The dial of an overload relay sets 2.5 to 4 A over 204°, clockwise from above. This part, under the dial, turns that into about 4 mm of follower movement. Heat rises with current squared, and so must the movement.

Datum: the dial's axis, and the underside of the floor that the dial stands on.
- The dial's 4 mm neck turns in a 4.2 mm hole in the floor.
- The dial's PA6 stem reaches 3 mm below the floor. It is 3.46 mm in diameter, with a flat 1.23 mm from the axis that faces away from the follower at 3.5 A.
- A washer above pulls this part up against the floor with about 18 N.
- The follower is a level 2.2 mm pin, square to the radius, pressed on with up to 3 N. Its centre sinks from 4.1 mm below the floor at 2.5 A to 6.2 mm at 4 A, and calibration can lower it by up to 1.3 mm.
- An end stop under the floor spans 116°, at radii of 2.9 to 5.2 mm, and is 1.6 mm deep.
- A contact leaf lies 7.4 mm below the floor, from 4.7 mm behind the axis. Its terminal's foot lies on top of it, up to 6.6 mm below the floor, with the nearest corner 6.88 mm from the axis.

200,000 a year.

I let the cam's radius fall with current squared, from 6.6 mm at 2.5 A to 2.3 mm at 4 A. The straight follower touches a little beside the radius, so these 4.3 mm move it by about 4 mm.

- **Track height:** the lobe is 3 mm high and ends 6.7 mm below the floor, 0.7 mm above the contact leaf. At high settings a calibrated follower can sink to 6.2 + 1.3 = 7.5 mm. There the track goes 1.2 mm deeper, but only within a 4.2 mm radius, which stays in front of the leaf. If the lobe ended 6.7 mm below the floor all the way out, it would not safely clear the terminal's foot: its underside would be 0.1 mm lower than the foot's top, and its tip, 6.87 mm from the axis, would pass the corner by 0.01 mm, while the dial has 0.1 mm of play. So outside a 6 mm radius the underside of the lobe and of the gate's land is 0.6 mm higher, 0.5 mm above the foot. That clears it even when a screwdriver presses the dial down by 0.35 mm, until the washer is flat. The follower touches there no lower than about 5.7 mm below the floor, so it stays on the track, which ends at 6.1 mm.
- **End stop:** a lug 40° wide meets the floor's stop at both ends: 360 - 116 - 40 = 204°.
- **Hub:** 5.3 mm in diameter, so it turns inside the stop's 2.9 mm radius. Its top bears on the floor and gives the friction that holds the setting.
- **Seat:** a flat-sided bore, smaller than the 3.46 mm stem. The overlap melts in ultrasonic welding. With a 3.4 mm bore it would be only 0.03 mm a side, which moulding tolerances can use up, and a cam that drops off the dial loses the setting. A shear joint of this size needs about 0.2 mm a side, so the lower 1.3 mm of the bore is 3.06 mm, with its flat 1.03 mm from the axis. The next 0.5 mm has 0.05 mm of play a side: it centres the stem and holds its flat in line before the weld starts. The upper 1.2 mm is a round 3.8 mm: its 3.3 mm³ of room round the stem can take all 2.6 mm³ of melt, which could otherwise weld the dial's neck to the floor.

It is moulded in PA6, like the dial, so that the two weld together.

CAD program (CadQuery, mm):

```python
"""Cam. The dial's axis is at x = y = 0, and the floor's underside at z = 92.4.

Drawn as set to 3.5 A, with the follower toward -X and the contact leaf toward +Y.
"""

from math import cos, radians, sin, sqrt
import cadquery as cq

DRAFT = 0.5
WELL_UNDER = 92.4
AMPS = (2.5, 4)
SETTING = 3.5
DEG_PER_AMP = 136
CAM_BASE, CAM_LIFT, CAM_Z, CAM_LUG = 2.3, 4.3, (85.7, 88.7), (-12, 28)
CAM_FOOT_D, CAM_FOOT_Z = 8.4, 84.5
CAM_RIM_D, CAM_RIM_Z = 12, 86.3  # outside this diameter the underside is higher


def level(z):
    return cq.Workplane("XY", origin=(0, 0, z))


def polar(radius, angle):
    return radius * cos(radians(angle)), radius * sin(radians(angle))


def d_shape(z, diameter, flat):
    half = sqrt((diameter / 2) ** 2 - flat ** 2)
    return level(z).moveTo(flat, half).threePointArc((-diameter / 2, 0), (flat, -half)).close()


def cam_curve():
    """The cam's radius falls with the square of the current, so the follower moves as the heat grows."""
    currents = [AMPS[0] + step / 8 for step in range(-1, 14)]
    return [polar(CAM_BASE + CAM_LIFT * (AMPS[1] ** 2 - i ** 2) / (AMPS[1] ** 2 - AMPS[0] ** 2), 180 + DEG_PER_AMP * (i - SETTING))
            for i in currents]


def cam_outline(z):
    return level(z).spline(cam_curve()).lineTo(1.8, -1.5).close()


cam = cam_outline(CAM_Z[0]).extrude(CAM_Z[1] - CAM_Z[0])

# the follower sinks at high settings, so the track is deeper there; the lobe stays above the open contact's leaf
foot_height = CAM_Z[0] - CAM_FOOT_Z
foot = cam_outline(CAM_FOOT_Z).extrude(foot_height).intersect(
    level(CAM_FOOT_Z).circle(CAM_FOOT_D / 2).extrude(foot_height)
)
cam = cam.union(foot)

# land for the gate
cam = cam.union(level(CAM_Z[0]).moveTo(4.15, 1).rect(4.3, 3).extrude(CAM_Z[1] - CAM_Z[0]))

# the lobe's tip and the land pass over the terminal's foot
cam = cam.cut(level(CAM_FOOT_Z).circle(8).circle(CAM_RIM_D / 2).extrude(CAM_RIM_Z - CAM_FOOT_Z))

cam = cam.union(level(CAM_Z[1]).circle(5.3 / 2).extrude(WELL_UNDER - CAM_Z[1], taper=DRAFT))

lug = (
    level(CAM_Z[1])
    .polyline([polar(2, CAM_LUG[0]), polar(5, CAM_LUG[0]), polar(5, CAM_LUG[1]), polar(2, CAM_LUG[1])])
    .close()
    .extrude(WELL_UNDER - 0.2 - CAM_Z[1], taper=DRAFT)
)
cam = cam.union(lug)

# seat for the dial's stem, from below: shear joint, lead that centres and keys the stem, room for the melt
cam = cam.cut(d_shape(WELL_UNDER - 3, 3.06, 1.03).extrude(3))
cam = cam.cut(d_shape(WELL_UNDER - 1.7, 3.56, 1.28).extrude(1.7))
cam = cam.cut(level(WELL_UNDER - 1.2).circle(3.8 / 2).extrude(1.2))
cam = cam.cut(level(CAM_FOOT_Z).circle(2 / 2).extrude(WELL_UNDER - 3 - CAM_FOOT_Z, taper=DRAFT))

result = cam
```
